- The outer wing of a drone plugs into the inner wing by its spar. These bushes fill the gap between the two carbon tubes.
- Inner wing's tube: bore 34 mm. It ends 6 mm short of the joint, where a 6 mm plywood rib with a 30.2 mm hole closes the wing.
- Outer wing's tube: 26 mm outside. It slides in by hand to 256 mm from the joint.
- One bush has its mouth at the joint; a second, identical one has its mouth 226 mm further in.
- Bending at the joint is 310 N m at 3.8 g, and the outer wing's lift adds about 600 N there. So the bush at the joint takes about 2,000 N sideways, and the inner one 1,400 N.
- Rigged and taken apart on most working days, with some grit. The bushes stay in the inner tube for good.
- Needed: 160 a year.

Each bush is a ring, turned from 6061-T6 and glued in. It is 33.9 mm outside and 26.1 mm inside. That leaves 0.1 mm on the diameter for glue on one face and for sliding on the other.

It is 30 mm long, so at the joint 2,000 N presses the tube with 2,000 / (26 × 30) = 2.6 MPa. This is low enough for a carbon surface that slides in and out. Metal also keeps its bore better than a printed plastic ring would with grit about.

The first 6 mm are turned down to 30 mm. At the joint this neck stands out of the inner tube and carries the plywood rib, so spar and rib share one centre. The inner bush doesn't need a neck, but one part for both places keeps a single set-up.

A 0.5 mm chamfer at the mouth guides the tube in, and the outside edge at the far end is broken, so that the bush enters the spar easily.

The model, in FreeCAD:

```python
"""Spar bush. Bonded into a tube; a thinner tube slides into it from z = 0."""

import FreeCAD as App
import Part
from FreeCAD import Vector

BOND = 0.1  # on the diameter: for glue outside, for sliding inside
PLY = 6
SPAR = (39.9, 34)
OUTER_SPAR = (26, 22)
BUSH = 30


def turned(*profile):
    """A solid of revolution about z from its profile (diameter, z)."""
    points = [Vector(d / 2, 0, z) for d, z in profile]
    face = Part.Face(Part.makePolygon(points + points[:1]))
    return face.revolve(Vector(0, 0, 0), Vector(0, 0, 1), 360)


outside = SPAR[1]
bore = OUTER_SPAR[0]
neck = BUSH

outside, bore, c = outside - BOND, bore + BOND, 0.5
mouth = [(neck - 2 * c, 0), (neck, c), (neck, PLY), (outside, PLY)] if neck else [(outside - 2 * c, 0), (outside, c)]

result = turned((bore + 2 * c, 0), *mouth, (outside, BUSH - c), (outside - 2 * c, BUSH), (bore, BUSH), (bore, c))
Part.show(result)
```
